The hydraulic valve of a log carrier stands on a shelf in front of the oil tank, and this part joins that shelf to the tank. The tank offers a flat upright pad with two M10 threads, one 26 mm above the other; take the lower one as datum. The pad reaches 25 mm below datum and 81 mm above, 37 mm to the machine's left and 54 mm to its right, with its lower right corner cut off at a slant. The shelf is 8 mm thick and 82 mm wide, from 32 mm left to 50 mm right of the threads, with its underside 70 mm up. A 5 mm rib under its left edge reaches 22 mm below datum. The valve weighs 5 kg and its middle is 138 mm in front of the pad; an operator may lean on it with 300 N. The engine shakes it, and oil and rain run over it. One per machine, 150 a year.

Shelf and valve should come off the tank as one unit, so the shelf needs its own bolted foot. A 5 mm plate of mild steel, laser-cut, welded to shelf and rib and then powder coated, is sufficient.

It is 91 mm wide and 106 mm high. That is a few millimetres more than the shelf and rib on every side, which leaves a ledge for the weld. The lower right corner is cut off at a slant.

Two 11 mm holes sit below the shelf, where a spanner reaches the bolts from the front. The valve and a leaning hand make 349 N × 0.138 m = 48 N m. The foot then pivots on its lower edge, 25 mm under the first bolt and 51 mm under the second, and the upper M10 takes about 0.8 kN.

CAD program (CadQuery, mm):

```python
"""Valve foot.

x runs to the machine's right, y up and z rearward to the pad. The datum, the lower thread, is at x = -280, y = 462.
Shelf and rib are welded to the face at z = 0.
"""

import cadquery as cq

CLEAR = {6: 6.6, 8: 9, 10: 11, 12: 13.5, 14: 15.5, 16: 17.5}
CHANNEL_T = 5
SHELF_T = 8
VALVE_Z = 540
VALVE_FOOT_Z = 440
VALVE_FOOT_BOLTS = [(-280, 462), (-280, 488)]
VALVE_SHELF_Y = (-312, -230)

VALVE_UNDER = VALVE_Z - SHELF_T


def valve_seat(hole, t):
    y0, y1 = VALVE_SHELF_Y[0] - 5, VALVE_SHELF_Y[1] + 4
    return (
        cq.Workplane("XY")
        .polyline([(y0, VALVE_FOOT_Z - 3), (y1 - 30, VALVE_FOOT_Z - 3), (y1, VALVE_UNDER - 30), (y1, VALVE_Z + 3), (y0, VALVE_Z + 3)])
        .close()
        .extrude(t)
        .edges("|Z")
        .fillet(3)
        .faces(">Z")
        .workplane(origin=(0, 0, 0))
        .pushPoints(VALVE_FOOT_BOLTS)
        .hole(hole)
    )


result = valve_seat(CLEAR[10], CHANNEL_T)
```
